A small toy motor needs a gear on its shaft for a 4:1 first reduction. The shaft is 2 mm across, knurled, and ends 9 mm from the motor's front face, which is the datum; a bearing boss 6.1 mm across stands out 1.6 mm. The mate is a nylon face gear with 32 teeth, module 0.5, 20° pressure angle. Its axis crosses the shaft's at a right angle 14 mm from the datum, its teeth lie 7.9 to 9.1 mm from that axis, and their roots 2.7 mm below the shaft's centre. The housing leaves a bore of 6.6 mm up to 10.6 mm from the datum. The motor runs at up to 11,000 rpm and gives about 5 mN m stalled. There is grease, but no service. 100,000 toys a year have one each.

The ratio asks for 8 teeth. With so few, a standard tooth would be deeply undercut, so I lessen that by shifting the profile outward by a quarter of a module. The tips then reach 2.58 mm radius and clear the mate's roots by 0.12 mm. At stall a tooth carries 5 mN m / 2 mm = 2.5 N, which is little for moulded acetal, and acetal runs well on nylon.

The bore is 1.95 mm for a press on the knurl, and blind. Its floor meets the shaft's end, so the pinion always stops 2 mm from the motor's face, 0.4 mm clear of the boss, without a gauge. The press is 7 mm long because only about 0.5 mm of wall is left under the tooth roots. A 1 mm cap closes the end, 10 mm from the face.

The teeth start behind a collar of 5.4 mm. It is a little wider than they are and takes the gate on its rim, so that no gate mark touches a flank.

The model, in build123d:

```python
"""Motor pinion. Its open end lies on z = 0, 2 mm from the motor's front face; +z points away from the motor."""

import math
from collections import namedtuple
from build123d import *

SHAFT = 2.0
PRESS = SHAFT - 0.05
CHAMFER = 0.3  # lead-in of a bore
CAP = 1.0  # closes the bore of a pinion or wheel, which is pressed on until it meets the shaft's end
Gear = namedtuple("Gear", "module teeth shift")
MOTOR_PINION = Gear(0.5, 8, 0.25)
BACKLASH = 0.12  # of a module, off each spur tooth
MOTOR_SHAFT_L = 9
MOTOR_PINION_AT, MOTOR_PINION_HUB, MOTOR_PINION_COLLAR = 2, 1.5, 5.4  # the first from the can's front
MOTOR_PINION_L = MOTOR_SHAFT_L - MOTOR_PINION_AT + CAP


def polar(radius, degrees):
    return radius * math.cos(math.radians(degrees)), radius * math.sin(math.radians(degrees))


def turned(profile, at=Plane.XY, arc=360):
    """A profile (radius, height) revolved about the plane's normal."""
    face = Face(Wire.make_polygon([at.from_local_coords((r, 0, h)) for r, h in profile]))
    return Solid.revolve(face, arc, Axis(at.origin, at.z_dir))


def closed(profile):
    """A profile run in to the axis at both ends."""
    return [(0, profile[0][1]), *profile, (0, profile[-1][1])]


def rod(at, d, length):
    return Solid.make_cylinder(d / 2, length, at)


PRESSURE = math.radians(20)


def pitch_r(gear):
    return gear.module * gear.teeth / 2


def tip_r(gear):
    return pitch_r(gear) + gear.module * (gear.shift + (0.9 if gear.teeth < 17 else 1))


def root_r(gear):
    return pitch_r(gear) + gear.module * (gear.shift - 1.25)


def flank(gear, radius):
    """Half a tooth's angle at a radius, and the pressure angle there, in radians."""
    angle, involute = math.acos(min(pitch_r(gear) * math.cos(PRESSURE) / radius, 1)), lambda a: math.tan(a) - a
    return (math.pi / 2 + 2 * gear.shift * math.tan(PRESSURE) - BACKLASH) / gear.teeth + involute(PRESSURE) - involute(angle), angle


def spur(gear, z, width):
    """Involute teeth, the first on +x."""
    foot = max(pitch_r(gear) * math.cos(PRESSURE), root_r(gear))
    radii = (foot, 0.6 * foot + 0.4 * tip_r(gear), tip_r(gear))
    with BuildPart() as wheel:
        with BuildSketch(Plane.XY.offset(z)):
            with BuildLine():
                for k in range(gear.teeth):
                    on = lambda r, way, tooth=k: polar(r, 360 * tooth / gear.teeth + way * math.degrees(flank(gear, r)[0]))
                    ThreePointArc(*(on(r, -1) for r in radii))
                    Line(on(radii[-1], -1), on(radii[-1], 1))
                    ThreePointArc(*(on(r, 1) for r in reversed(radii)))
                    Polyline(on(foot, 1), *[on(root_r(gear), 1), on(root_r(gear), -1, k + 1)] * (foot > root_r(gear)), on(foot, -1, k + 1))
            make_face()
        extrude(amount=width)
    return wheel.part


def blind_bore(mouth, floor):
    """For a shaft's knurled end, which is pressed in as far as it goes."""
    return turned(closed([(PRESS / 2 + 0.2, mouth), (PRESS / 2, mouth + math.copysign(CHAMFER, floor - mouth)), (PRESS / 2, floor)]))


with BuildPart() as pinion:
    add(rod(Plane.XY, MOTOR_PINION_COLLAR, MOTOR_PINION_HUB))
    add(spur(MOTOR_PINION, MOTOR_PINION_HUB, MOTOR_PINION_L - MOTOR_PINION_HUB))
    add(blind_bore(0, MOTOR_PINION_L - CAP), mode=Mode.SUBTRACT)

result = pinion.part
```
